The last housing of a 7 kg robot arm tilts in the forearm's fork and holds the motor that rolls the tool. Datum: the tilt axis; depth runs from it along the roll axis toward the tool.

- The fork is 79 mm wide inside, and its cheeks end 55 mm from the tilt axis. Tilt is 120° each way.
- Tilt drive, right: output face 26 mm from the middle, 40 mm pilot, six M4 on 27 mm. Left: a bearing 47 mm outside, 7 mm wide, ending 38 mm from the middle.
- Roll reducer: flange seat at depth 86 mm, 56 mm pilot, 74 mm flange, eight M3 on 67 mm.
- Behind it, in line: a bonded stator 50 mm in diameter (depth 72 to 56), a brake with 47 mm flange (to 43), an encoder of 36 mm (to 35) and a bearing of 26 mm (to 30).
- An air hose reaches a 12 mm rotary fitting on the roll axis from behind.
- The brake is held by three M2.5 on 42 mm, the encoder by three M2 on 31 mm. Their leads and the stator's leave in a bush 8 mm outside, through the left bearing's hollow journal. An M4 screw earths the housing.
- Tilt torque peaks at 29 N m. 150 a year.

The air hose must arrive on the roll axis, right where the tilt axis crosses. So the body ends in two ears with a 34 mm slot between them, and the hose comes in through the slot. The ears' faces are 76 mm apart and leave 1.5 mm to each cheek.

Inside the fork the neck must stay narrow: it is 75 mm wide at depth 48. Only beyond the cheeks' ends does it widen, to 90 mm round the reducer.

The motor parts get smaller toward the tilt axis, so all their seats are bored from the tool end in line: 56, 50, 47, 36 and 26 mm. The stator centres on a 4 mm land. In front of that the bore is 0.2 mm larger, which leaves 0.1 mm all round for heat-conducting epoxy. Bonding means that a failed motor costs the whole wrist.

A356 is sand cast with one core for the slot and one for the motor room, and carries the motor's heat outward. It is then milled from four sides.

The tilt drive's six M4 heads bear on the inner face of the right ear, 20.5 mm from the middle. Cast to that same depth, the face would have no stock, and the cutter could miss it and leave the heads on raw casting. So the recess in that ear is cast 2 mm shallower than the left one, to 18.5 mm from the middle, and the screw face is milled to 20.5 mm through the left ear's bore.

The model, in CadQuery:

```python
"""Wrist body. The origin is where the tilt axis (Y) and the roll axis (Z) cross; depth runs toward -Z, so depth 86 is z = -86.
J5 is the tilt joint, J6 the roll joint."""

import math
import cadquery as cq

CENTRE = (0, 0)
STOCK = 2  # left on cast faces for machining
DRAFT = math.tan(math.radians(1.2))  # from the middle plane of each casting
LEAD = 0.5  # lead-in chamfers
BEARING_PRESS = {47: 0.025, 26: 0.01}  # by outside diameter
GAUGE = 5
PITCH = {2: 0.4, 2.5: 0.45, 3: 0.5, 4: 0.7}
CLEAR = {4: 4.5}


def polar(radius, angle, about=CENTRE):
    return about[0] + radius * math.cos(math.radians(angle)), about[1] + radius * math.sin(math.radians(angle))


def bolt_circle(diameter, count, about=CENTRE, start=None):
    start = 180 / count if start is None else start
    return [polar(diameter / 2, start + k * 360 / count, about) for k in range(count)]


def spun(plane, points):
    """A solid turned about the plane's y axis, from (diameter, height) points."""
    outline = [(d / 2, height) for d, height in points]
    return cq.Workplane(plane).polyline(outline).close().revolve(360, (0, 0, 0), (0, 1, 0))


def rib_section(z, half, reach, fullness):
    """A rounded section across Z, which leans away from the parting."""
    points = []
    for k in range(13):
        across, up = polar(1, 90 - 15 * k)
        size = (abs(across) ** fullness + abs(up) ** fullness) ** (-1 / fullness)
        y = half * size * across
        points.append((-(reach - 1.3 * DRAFT * y) * size * up, y))
    edges = []
    for side in (1, -1):
        run = points[::side]
        edges.append(cq.Edge.makeSpline(
            [cq.Vector(x, side * y, z) for x, y in run],
            tangents=[cq.Vector(side * 1.3 * DRAFT, side, 0) * run[1][1], cq.Vector(side * 1.3 * DRAFT, -side, 0) * run[-2][1]],
            parameters=list(range(13)),
            scale=False,
        ))
    return cq.Wire.assembleEdges(edges)


def tapped(d, depth):
    """A tapped hole with its pilot drill, from the origin toward +Z."""
    pilot, full = round(d - PITCH[d], 2), depth + 2 * PITCH[d] + 0.2
    tip = pilot / 2 * math.tan(math.radians(20))
    return spun("XZ", [(0, 0), (d, 0), (d, depth), (pilot, depth), (pilot, full), (0, full + tip)])


GEAR = {
    "J5": dict(out_d=40, body_d=56, out_bolts=(27, 6, 4)),
    "J6": dict(flange_d=74, cover_d=56, flange=(8, 14), case_bolts=(67, 8, 3)),
}
SUPPORT = {"J5": dict(bearing=("6807", 35, 47, 7), hub=38)}
OUTPUT = {"J5": -26, "J6": -100}  # output faces
OUTPUT_WEB = {"J5": 5.5}
MARK_SIZE = (7, 12, 1)
MARK_CORNER = 1.7
WRIST_END, EAR_D, SLOT_HALF, SLOT_FLOOR = -97, 82, 17, -25
WRIST_ROWS = [(WRIST_END - 4, 45, 45, 2), (-88, 45, 45, 2), (-75, 44, 45, 2), (-62, 40, 44, 2.4), (-48, 37.5, 42, 3),
              (-32, 37, 40, 3.6), (-14, 36.5, 37, 4)]  # z, half width in Y and in X, fullness
EAR_RECESS_D, EAR_RECESS, EAR_BORE = 52, 20.5, 42
WRIST_MARK, WRIST_MARK_FACE = (0, WRIST_END + 3.5), -44.4  # J6 zero mark
EAR_MARK, EAR_MARK_FACE, EAR_MARK_SCREW = (-24, 0), 39.4, (-24, -8.2)  # J5 zero mark
J6_STATOR, J6_BRAKE, J6_ENCODER, J6_BEARING = (50, -72, -56), (40, -54, -43), (36, -41, -35), (26, -35, -30)  # diameter, from, to
STATOR_LAND, BOND_GAP = 4, 0.1  # the stator centres on a land, and is bonded below it with heat-conducting epoxy
BRAKE_FLANGE = (47, 3)
BRAKE_BOLTS = (42, 3, 2.5)
ENCODER_BOLTS = (31, 3, 2)
BRAKE_SCREWS, ENCODER_SCREWS = (bolt_circle(circle, count, start=-90) for circle, count, _ in (BRAKE_BOLTS, ENCODER_BOLTS))
WRIST_EARTH = ((21.5, 21.5), -67)  # screw, face
J6_DUCT = (0, 26)
GROMMET = (5, 8)
SWIVEL_HOLE = 16
SWIVEL_SEAT = -28.5
J6_SEAT = OUTPUT["J6"] + GEAR["J6"]["flange"][1]
DUCT_AT = (0, J6_DUCT[1] - 2.5)
HUB = SUPPORT["J5"]["hub"]


def mark_seat(plane, origin, width, height):
    """Zero mark seat"""
    outline = cq.Sketch().rect(width + 0.1, height + 0.1).vertices().fillet(MARK_CORNER + 0.05)
    return cq.Workplane(plane, origin=origin).placeSketch(outline).extrude(3)


def wrist_skin():
    body = cq.Solid.makeLoft([rib_section(*row) for row in WRIST_ROWS])

    # ears, drawn out to both sides of the parting
    half = HUB + STOCK
    sections = []
    for y in (-half, 0, half):
        d = EAR_D + 2 * (half - abs(y)) * DRAFT
        sections.append(cq.Workplane("XZ", origin=(0, y, -0.25)).slot2D(d + 0.5, d, 90).val())
    ears = cq.Solid.makeLoft(sections, True)
    skin = cq.Workplane(obj=body).union(cq.Workplane(obj=ears))
    skin = skin.edges(cq.selectors.BoxSelector((-60, -60, -60), (60, 60, -5), boundingbox=True)).fillet(2.5)

    # slot between the ears
    slot = (
        cq.Workplane("XY")
        .box(140, 2 * SLOT_HALF, 70 - SLOT_FLOOR, centered=(True, True, False))
        .edges("|X and <Z")
        .fillet(9)
        .translate((0, 0, SLOT_FLOOR))
    )
    rim = cq.selectors.BoxSelector((-60, -SLOT_HALF - 0.1, SLOT_FLOOR - 0.1), (60, SLOT_HALF + 0.1, 60), boundingbox=True)
    return skin.cut(slot).edges("not |X").edges(rim).fillet(2.5)


wrist = wrist_skin()

# ear faces
for side in (-1, 1):
    wrist = wrist.cut(cq.Workplane("XZ", origin=(0, side * HUB, 0)).circle(58).extrude(-side * 5))

# room for the reducer and output pilot, on the right
gear, face = GEAR["J5"], OUTPUT["J5"]
wrist = wrist.cut(spun("XY", [
    (0, -HUB),
    (gear["body_d"] + 3, -HUB),
    (gear["body_d"] + 3, face - 2),
    (gear["out_d"] + 2 * LEAD, face - 2),
    (gear["out_d"], face - 2 + LEAD),
    (gear["out_d"], face),
    (0, face),
]))

# screw face, ear recesses and bearing seat
_, _, outside, width = SUPPORT["J5"]["bearing"]
bearing_d = outside - BEARING_PRESS[outside]
wrist = wrist.cut(spun("XY", [
    (0, face + OUTPUT_WEB["J5"]),
    (EAR_BORE, face + OUTPUT_WEB["J5"]),
    (EAR_BORE, STOCK - EAR_RECESS),  # shallower, with stock for the screw face
    (EAR_RECESS_D - 3, STOCK - EAR_RECESS),
    (EAR_RECESS_D, 1 - SLOT_HALF),
    (EAR_RECESS_D, SLOT_HALF - 1),
    (EAR_RECESS_D - 3, EAR_RECESS),
    (EAR_BORE, EAR_RECESS),
    (EAR_BORE, HUB - width),
    (bearing_d, HUB - width),
    (bearing_d, HUB - LEAD),
    (bearing_d + 4 * LEAD, HUB + LEAD),
    (0, HUB + LEAD),
]))

# output screws
wrist = wrist.cut(
    cq.Workplane("XZ", origin=(0, face, 0))
    .pushPoints(bolt_circle(*gear["out_bolts"][:2]))
    .circle(CLEAR[gear["out_bolts"][2]] / 2)
    .extrude(-(OUTPUT_WEB["J5"] + STOCK + 1))
)

# zero marks
wrist = wrist.cut(mark_seat("XZ", (WRIST_MARK[0], WRIST_MARK_FACE, WRIST_MARK[1]), MARK_SIZE[1], MARK_SIZE[0]))
wrist = wrist.cut(mark_seat("YZ", (EAR_MARK_FACE, *EAR_MARK), MARK_SIZE[0], MARK_SIZE[1]))
screw_seat = (EAR_MARK_FACE + MARK_SIZE[2], *EAR_MARK_SCREW)
wrist = wrist.cut(cq.Workplane("YZ", origin=screw_seat).circle(6.5 / 2).extrude(3 - MARK_SIZE[2]))
wrist = wrist.cut(tapped(3, 7).rotate((0, 0, 0), (0, 1, 0), -90).translate(screw_seat))

# zero slot
wrist = wrist.cut(cq.Workplane("YZ", origin=(EAR_D / 2 - 3, HUB, 0)).slot2D(6 + GAUGE, GAUGE).extrude(4))

# flange end
wrist = wrist.cut(cq.Workplane("XY", origin=(0, 0, WRIST_END)).rect(200, 200).extrude(-60))


def led_in(d, mouth, level):
    """A bore from its mouth up to level, with a lead-in."""
    return [(d + 2 * LEAD, mouth), (d, mouth + LEAD), (d, level)]


# motor bore
gear = GEAR["J6"]
wrist = wrist.cut(spun("XZ", [
    (0, WRIST_END - 1),
    (gear["flange_d"] + 1, WRIST_END - 1),
    (gear["flange_d"] + 1, J6_SEAT),  # reducer seat
    *led_in(gear["cover_d"], J6_SEAT, J6_STATOR[1] - 1),  # reducer pilot
    *led_in(J6_STATOR[0] + 2 * BOND_GAP, J6_STATOR[1] - 1, J6_STATOR[2] - STATOR_LAND),  # stator bond
    (J6_STATOR[0], J6_STATOR[2] - STATOR_LAND),  # stator land
    (J6_STATOR[0], J6_STATOR[2]),
    *led_in(BRAKE_FLANGE[0], J6_STATOR[2], J6_BRAKE[2]),  # brake seat
    *led_in(J6_ENCODER[0], J6_BRAKE[2], J6_ENCODER[2]),  # encoder seat
    *led_in(J6_BEARING[0] - BEARING_PRESS[J6_BEARING[0]], J6_BEARING[1], J6_BEARING[2]),  # the encoder head shuts the ring in
    (22.5, J6_BEARING[2]),  # inner ring relief
    (22.5, SWIVEL_SEAT),
    (SWIVEL_HOLE, SWIVEL_SEAT),  # swivel hole
    (SWIVEL_HOLE, SWIVEL_SEAT + 6),
    (0, SWIVEL_SEAT + 6),
]))

# lead duct and lead hole
wrist = wrist.cut(cq.Workplane("XY", origin=(*DUCT_AT, J6_SEAT)).circle(15 / 2).extrude(54))
wrist = wrist.cut(cq.Workplane("XY", origin=(*J6_DUCT, J6_SEAT + 54)).circle(GROMMET[1] / 2).extrude(13))

# earth seat
earth, earth_face = WRIST_EARTH
along = math.degrees(math.atan2(earth[1] - DUCT_AT[1], earth[0] - DUCT_AT[0]))
spread = math.degrees(math.acos((6 - 5.5) / math.dist(DUCT_AT, earth)))
wrist = wrist.cut(
    cq.Workplane("XY", origin=(0, 0, J6_SEAT))
    .moveTo(*polar(6, along + spread, DUCT_AT))
    .threePointArc(polar(6, along + 180, DUCT_AT), polar(6, along - spread, DUCT_AT))
    .lineTo(*polar(5.5, along - spread, earth))
    .threePointArc(polar(5.5, along, earth), polar(5.5, along + spread, earth))
    .close()
    .extrude(earth_face - J6_SEAT)
)

# reducer, brake, encoder and earth screws
for points, top, d, depth in (
    (bolt_circle(*gear["case_bolts"][:2]), J6_SEAT, 3, 7),
    (BRAKE_SCREWS, J6_BRAKE[2], BRAKE_BOLTS[2], 5.8),
    (ENCODER_SCREWS, J6_ENCODER[2], ENCODER_BOLTS[2], 4.7),
    ([earth], earth_face, 4, 7.5),
):
    for x, y in points:
        wrist = wrist.cut(tapped(d, depth).translate((x, y, top)))

result = wrist
```
